Needed: the gear that drives the hollow input of a robot's last reducer, from a small shaft beside it.

Heights are from the input's end face:
- The input has a centring rim 38.97 mm across and 3 mm high, and six M3 threads 10 mm deep on a 46 mm circle.
- The driving pinion has 29 teeth of module 1 and a 20° pressure angle. Its axis is 45 mm away, and its teeth are 8 mm wide from height 0.
- A fixed tube of 35.6 mm passes through the middle.
- The room is 84 mm across, and its ceiling is at 14 mm.
- Up to 2.5 N m at 2,000 rpm, reversing, in grease.
- Low backlash, as play here shows at the tool.
- 200 a year.

Centre distance and pinion fix the teeth: 2 × 45 / 1 − 29 = 61, with a tip circle of 63 mm. The rest is a plain ring.

The bore is 39 mm. It centres on the input's rim with 0.03 mm of play and clears the fixed tube by 1.7 mm all round. Six 3.4 mm holes take the M3 screws. Between them and the tooth roots 4.5 mm of metal remain, so the ring needs no hub.

It is 8 mm wide, like the pinion. Screw heads 3 mm high then end at 11 mm, under the ceiling.

The tooth load is 2.5 / 0.0305 = 82 N, about 24 MPa at the root. Strength is no issue, but constant reversing wears soft teeth, and wear becomes play. Hence alloy steel 42CrMo4: turned, hobbed and hardened. The bore is ground to size last, true to the teeth, as hardening can move it by as much as its 0.03 mm of play.

CAD program (CadQuery, mm):

```python
"""Wrist wheel. The input's end face, height 0 in the brief, lies at z = -109, and heights run along +z."""

import math
import cadquery as cq

J6_MODULE, J6_WHEEL, J6_GEAR_Z, J6_GEAR_W = 1, 61, -109, 8
BACKLASH = 0.08
BORE, BEVEL = 39, 0.3
SCREW_D, SCREW_PCD, SCREWS = 3.4, 46, 6


def tip_d(module, teeth):
    return module * (teeth + 2)


def spur_outline(plane, module, teeth):
    """Involute teeth of 20 degrees, the first one on +x."""
    pitch = module * teeth / 2
    base, root, tip = pitch * math.cos(math.radians(20)), pitch - 1.25 * module, pitch + 1.1 * module
    step = 2 * math.pi / teeth

    def involute(r):
        a = math.acos(base / r)
        return math.tan(a) - a

    def half(r):
        return (math.pi * module / 2 - BACKLASH) / (2 * pitch) + involute(pitch) - involute(r)

    def flank(r, k, side):
        a = k * step + side * half(r)
        return r * math.cos(a), r * math.sin(a)

    outline = plane
    for k in range(teeth):
        start = flank(root, k, -1)
        outline = outline.lineTo(*start) if k else outline.moveTo(*start)
        outline = (
            outline.threePointArc(flank(pitch, k, -1), flank(tip, k, -1))
            .lineTo(*flank(tip, k, 1))
            .threePointArc(flank(pitch, k, 1), flank(root, k, 1))
        )
    return outline.close()


end_face = cq.Workplane("XY", origin=(0, 0, J6_GEAR_Z))

blank = (
    end_face.circle(tip_d(J6_MODULE, J6_WHEEL) / 2)
    .circle(BORE / 2)
    .extrude(J6_GEAR_W)
    .edges("%CIRCLE")
    .chamfer(BEVEL)
)
teeth = spur_outline(end_face, J6_MODULE, J6_WHEEL).extrude(J6_GEAR_W)

result = (
    blank.intersect(teeth)
    .faces(">Z")
    .workplane(origin=(0, 0, 0))
    .polarArray(SCREW_PCD / 2, 180 / SCREWS, 360, SCREWS)
    .hole(SCREW_D)
)
```
